- Carries 341 A from a switch terminal, round the edge of an earthed mounting plate, to cable lugs behind it.
- Datum: the switch's centre line, and the plate's front face.
- Terminal: its underside is 16 in front, with an M10 joint 85 out. The switch must come off forwards with nothing loosened behind.
- Switch bay: 32 wide, open from 70.3 outward; a shield's wall lies 114 out.
- Plate: 2 thick, edge 94 out. Keep 8 clear.
- Lugs: 30 wide, M10, on one or both faces of a pad centred 98 out; hole 65 behind.
- A support 42 to 47 behind holds the pad in a slot 5.4 x 30.4.
- 30 kA peak in a fault. 3,000 a year.

I use copper of 30 x 5 mm: 341/150 = 2.3 A/mm², and it fits both the 32 mm bay and the support's slot. It is cut, bent and tinned.

From the terminal the link runs outward, then turns back past the plate. Its inner face is 106 mm out, 12 mm from the earthed edge, and its outer face at 111 mm clears the shield by 3 mm.

The lug pad must lie 10.5 mm further in than this leg. Two right-angle bends with an inside radius of 5 mm need a step of at least 15 mm, so they don't fit. A joggle at 20° does, and it ends just before the support, where the pad must be straight.

The terminal hole is 10 mm, for a pressed M10 stud that points forward. The nut is then in front, and the switch lifts off it. The lug hole is 11 mm, 15 mm from the end.

The part in CadQuery (millimetres):

```python
"""Outer link."""

from math import radians, tan
import cadquery as cq

BAR_W = 30
STRAP_T = 5
BAR_HOLE = 11
BAR_END = 15
LINK_LEG_X, LINK_STEP_Z, LINK_HOLE_Z, LINK_END, JOGGLE = 106, -20, -65, 14, 20
LINK_STUD = (10, 25)  # pressed into each link, behind the strap: the switch is nutted on, and comes off, from the front
LINK_PADS = {"Outer link": 98, "Middle link": 63, "Inner link": 28}  # each phase has its own cable lane
BED_Z = 16
TERMINAL_X = 85
THROUGH = 2500


def link_face(pad_x):
    """Corners of a link's outer face, from its lug pad to the switch terminal; a small step is a joggle."""
    leg, pad, top, step = LINK_LEG_X + STRAP_T, pad_x + STRAP_T / 2, BED_Z, LINK_STEP_Z - STRAP_T
    slope = (leg - pad) / tan(radians(JOGGLE)) / 2
    return [(pad, LINK_HOLE_Z - BAR_END), (pad, step - slope), (leg, step + slope), (leg, top), (TERMINAL_X - LINK_END, top)]


def phase_link(pad_x):
    """Leads from the back of a switch terminal round the edge of the plate to a lug pad behind it."""
    face = link_face(pad_x)
    mitre = STRAP_T * tan(radians(JOGGLE / 2))
    shifts = [(-STRAP_T, 0), (-STRAP_T, mitre), (-STRAP_T, mitre), (-STRAP_T, -STRAP_T), (0, -STRAP_T)]
    back = [(x + dx, z + dz) for (x, z), (dx, dz) in zip(face, shifts)]
    link = cq.Workplane("XZ").polyline(face + back[::-1]).close().extrude(BAR_W / 2, both=True)

    # each bend: inside corner, outside corner
    for inner, outer in [(face[1], back[1]), (back[2], face[2]), (back[3], face[3])]:
        for (x, z), r in [(inner, STRAP_T), (outer, 2 * STRAP_T)]:
            link = link.edges("|Y").edges(cq.selectors.NearestToPointSelector((x, 0, z))).fillet(r)

    stud_hole = (
        cq.Workplane("XY", origin=(TERMINAL_X, 0, BED_Z))
        .circle(LINK_STUD[0] / 2)
        .extrude(STRAP_T, both=True)
    )
    lug_hole = (
        cq.Workplane("YZ", origin=(0, 0, LINK_HOLE_Z))
        .circle(BAR_HOLE / 2)
        .extrude(THROUGH, both=True)
    )
    return link.cut(stud_hole).cut(lug_hole)


def make_outer_link():
    return phase_link(LINK_PADS["Outer link"])


result = make_outer_link()
```
